In our coffee grinder a ceramic bowl surrounds an iron bridge, and the two must never touch. This part goes between them, holds the bowl down and centres it.

Take the ledge inside the bowl as datum. The ledge runs from a throat 58 mm across out to a well 69 mm across, whose wall rises straight for 22 mm. The bridge's round dish is 65 mm across and 17 mm high. Bolts pull it down until it meets a metal stop, with its underside 3 mm above the ledge. The throat must stay open for the bolts and the burr.

The bowls are fired, so their size varies a little. The bolts pull with 3,000 N in all, and most of that must go to the metal stop and not into the ceramic. Beans slide over the joint into the dish and mustn't lodge there. The material touches dry coffee. Yearly need: 20,000.

A soft cup fills the whole gap in one piece. It is food-grade silicone, 40 Shore A, pressed in a mould.

The floor is a ring between the 58 mm throat and the well. It is 3.7 mm thick when free, and the bridge stops at 3 mm, so it is always squeezed by 0.7 mm, or 19%. The squeeze is set by the metal stop and not by the bolts' tightness, so the ceramic sees only the rubber's push.

The wall stands in the 2 mm gap round the dish. Outside it tapers from 68 mm at the foot to 70 mm at the top, in a 69 mm well. The slack foot lets it start easily, and the tight top centres the bowl, takes up its variation and shuts the gap to grounds. The taper also helps it out of the mould.

The upper edge slopes from 22 mm at the bowl down to 20 mm at the dish's rim, so beans roll inwards.

The part in CadQuery (millimetres):

```python
"""Cushion. A soft cup round the bridge: its floor holds the hopper down, and its wall centres it and shuts the gap."""

import cadquery as cq

BOARD_T = 10
BOX_H = 77
LEDGE_T, THROAT_D, WELL_D = 5, 58, 69  # the well for the bridge
CUSHION_SQUEEZE, CUSHION_TAPER, CUSHION_RISE = 0.7, 0.5, 2  # its wall is slack at the foot and tight at the top
RING_H = 25
EAR_T = 4
REGISTER_H = 3
DISH_D, DISH_H = 65, 17
TOP_Z = BOARD_T + BOX_H
HOPPER_Z = TOP_Z + BOARD_T
CUSHION_Z = HOPPER_Z + LEDGE_T
RING_Z = TOP_Z - EAR_T
BRIDGE_Z = RING_Z + RING_H - REGISTER_H


def turned(corners):
    """A half section, revolved about z."""
    return cq.Workplane("XZ").polyline(corners).close().revolve(360, (0, 0, 0), (0, 1, 0))


gap, dish, well = BRIDGE_Z - CUSHION_Z, DISH_D / 2, WELL_D / 2
floor, top = gap + CUSHION_SQUEEZE, gap + DISH_H

result = turned([(THROAT_D / 2, 0), (well - CUSHION_TAPER, 0), (well + CUSHION_TAPER, top + CUSHION_RISE), (dish, top),
                 (dish, floor), (THROAT_D / 2, floor)])
```
